The soft tip of a robot's thumb, which presses groceries against the fingers.

- Neighbour: a square metal peg, 9 × 9 mm and 15 mm long, standing on the thumb's last bone. The bone is 13.6 mm wide where the peg begins.
- Force: up to 25 N, from any side or on the end.
- It meets cartons, film, glass and cans, some of them greasy, and is wiped with mild cleaner.
- It must not turn or pull off, yet a worn one has to be replaceable.
- 100 a year.

Greasy packaging decides the rubber: NBR resists fats and oils, where natural rubber swells. A simple compression mould with a square core suits 100 a year.

The pad is round, 19 mm at its root and 25 mm long, narrowing a little to a blunt, rounded end. A round pad presents the same face however the thumb is swung, and it covers the end of the bone.

The socket is 9.1 mm square and 15.2 mm deep, which leaves 0.05 mm a side for adhesive. Its square shape stops the pad from turning, so the bond only has to resist pulling. A worn pad can be cut off and a new one bonded on.

About 4 mm of rubber lies over the peg's flats and at least 2 mm over its corners, so metal never meets the goods. At the end there are nearly 10 mm, because small articles are pinched there and the rubber has to shape itself to them.

CAD program (CadQuery, mm):

```python
"""Thumb pad."""

import cadquery as cq

THUMB_PAD_L = 25
THUMB_PAD_D = 19
THUMB_PEG_W = 9
THUMB_PEG_L = 15
d = THUMB_PAD_D
length = THUMB_PAD_L
peg_w = THUMB_PEG_W
peg_l = THUMB_PEG_L

part = (
    cq.Workplane("XZ")
    .lineTo(d / 2, 0)
    .lineTo(0.45 * d, length - 0.45 * d)
    .spline(
        [(0.31 * d, length - 0.13 * d), (0, length)],
        tangents=[(-0.05 * d, length - 0.45 * d), (-1, 0)],
        includeCurrent=True,
    )
    .close()
    .revolve(360, (0, 0), (0, 1))
)
peg = cq.Workplane("XY").box(
    peg_w + 0.1, peg_w + 0.1, peg_l + 0.2, centered=(True, True, False)
)

result = part.cut(peg)
```
